Between the two stages of a 25:1 gearhead, one piece collects the torque of three planets and passes it to the next stage's sun. Measure from the back of its only bearing, toward the output.

The bearing has a 50 mm bore and lies from 0 to 7 mm. The planets are 23.2 mm across and 13 mm wide, from 8.5 to 21.5 mm on a 36 mm circle, with 0.5 mm beside each for a washer. Their pins are 9.55 x 24 mm. The ring's tooth tips are at 56.2 mm.

From behind, the driving sun comes in on a 21 mm nose up to 7.5 mm, and its 16 mm teeth reach on to 22.5 mm; there is room back to -5 mm. The driven sun has a ground shank, 12.048 mm in diameter for a press fit in 12 mm, and 12 long, and its teeth start at 35.5 mm. Beyond 26.5 mm everything must pass a 22 mm opening.

Torque is 15 N m, and 45 at an emergency stop. Make 6,000 a year.

The driven sun sits 9 mm beyond the point where the cage must stop, so the carrier ends in a nose. At 21 mm diameter it clears the 22 mm opening by 0.5 mm and leaves 4.5 mm of wall round the 12 mm socket. The socket is 12.5 mm long and open to the cage, so the shank can't bottom.

The cage is 53 mm across and ends at 26 mm. It is turned from 42CrMo4, and three windows are milled for the planets. The load is light: 15 N m / (3 x 18 mm) = 278 N on each pin.

The bearing sits against the cage, held from behind by a snap ring in a 48.8 mm groove on a 4.5 mm tail. The pin holes start from the front and stop 1 mm ahead of the datum, so only three 4 mm vents run on through the tail. Two lugs are staked over each pin.

The part in CadQuery (millimetres):

```python
"""First carrier large."""

import cadquery as cq

EDGE = 0.3
JOURNAL = 0.01
PIN_PRESS = 0.015
GAP = 0.5
# a planet pin ends so far inside the cage, and two lugs are staked over it
STAKE_SUNK, STAKE_THICK, STAKE_WIDTH, STAKE_REACH = 1, 0.5, 2, 0.8
REAMER_SHORT = 0.5
SUN, PLANET, PLANETS = 18, 27, 3
REAR_WALL = 8
TAIL = 4.5
SUN_SEAT = REAR_WALL - GAP  # the sun is wider than its planets

# bearing 6810 and its snap ring SW 50
rear_bore, rear_width = 50, 7
clip_groove, clip_slot = 48.8, 1.6

# the kit that this carrier belongs to
module, face, pin, pin_length, vent, shank = 0.8, 13, 9.55, 24, 4, 12
cage, front_wall, opening, nose = 53, 4, 22, 21
window, window_radius, window_floor = 27, 3.3, 5
stage = 28

orbit = module * (SUN + PLANET) / 2
window_top = REAR_WALL + face + 2 * GAP  # from the back of the carrier's rear bearing
top = window_top + front_wall


def first_carrier_section():
    """Its nose reaches forward to the output sun."""
    tip, floor = stage + SUN_SEAT, window_top + 1
    journal = (rear_bore + JOURNAL) / 2
    return [
        (shank / 2 + EDGE, tip),
        (nose / 2 - EDGE, tip),
        (nose / 2, tip - EDGE),
        (nose / 2, top),
        (cage / 2 - EDGE, top),
        (cage / 2, top - EDGE),
        (cage / 2, rear_width + EDGE),
        (cage / 2 - EDGE, rear_width),
        (journal, rear_width),
        (journal, 0),
        (clip_groove / 2, 0),
        (clip_groove / 2, -clip_slot),
        (journal, -clip_slot),
        (journal, -TAIL + EDGE),
        (journal - EDGE, -TAIL),
        (opening / 2 + EDGE, -TAIL),
        (opening / 2, -TAIL + EDGE),
        (opening / 2, floor),
        (shank / 2, floor),
        (shank / 2, tip - EDGE),
    ]


body = (
    cq.Workplane("XZ")
    .polyline(first_carrier_section())
    .close()
    .revolve(360, (0, 0, 0), (0, 1, 0))
)

# planet windows
opening_tool = (
    cq.Workplane("XY")
    .box(cage / 2, window, window_top - REAR_WALL, centered=(False, True, False))
    .edges("|X")
    .fillet(window_radius)
    .translate((window_floor, 0, REAR_WALL))
)
for k in range(PLANETS):
    body = body.cut(opening_tool.rotate((0, 0, 0), (0, 0, 1), 360 * k / PLANETS))

# planet pins: a pin is pressed in from the front until it stands on the floor
pin_hole = pin - PIN_PRESS
pin_drill = round(pin_hole - 0.15, 1)
pin_depth = STAKE_SUNK + pin_length
mouth = pin + 0.4
body = (
    body.copyWorkplane(cq.Workplane("XY", origin=(0, 0, top)))
    .polarArray(orbit, 0, 360, PLANETS)
    .cskHole(pin_hole, mouth, 90, pin_depth - REAMER_SHORT)
    .polarArray(orbit, 0, 360, PLANETS)
    .hole(pin_drill, pin_depth)
    # vents through the floors: they let out air and grease, and take a drift
    .polarArray(orbit, 0, 360, PLANETS)
    .hole(vent)
)

# a punch shears two lugs from the rim of each hole down onto the pin
dent = pin_depth - pin_length - STAKE_THICK
rim = cq.Workplane("XY", origin=(orbit, 0, top))
dents = (
    rim.circle(pin_hole / 2 + STAKE_REACH * STAKE_THICK / dent)
    .extrude(-dent)
    .intersect(
        cq.Workplane("XY", origin=(orbit, 0, top))
        .rect(STAKE_WIDTH, 2 * pin_hole)
        .extrude(-dent)
    )
)
lugs = (
    cq.Workplane("XY", origin=(orbit, 0, top - dent))
    .rect(STAKE_WIDTH, mouth)
    .extrude(-STAKE_THICK)
    .cut(
        cq.Workplane("XY", origin=(orbit, 0, top - dent))
        .circle(pin_hole / 2 - STAKE_REACH)
        .extrude(-STAKE_THICK)
    )
)
for k in range(PLANETS):
    angle = 360 * k / PLANETS
    body = body.cut(dents.rotate((0, 0, 0), (0, 0, 1), angle))
    body = body.union(lugs.rotate((0, 0, 0), (0, 0, 1), angle))

result = body
```
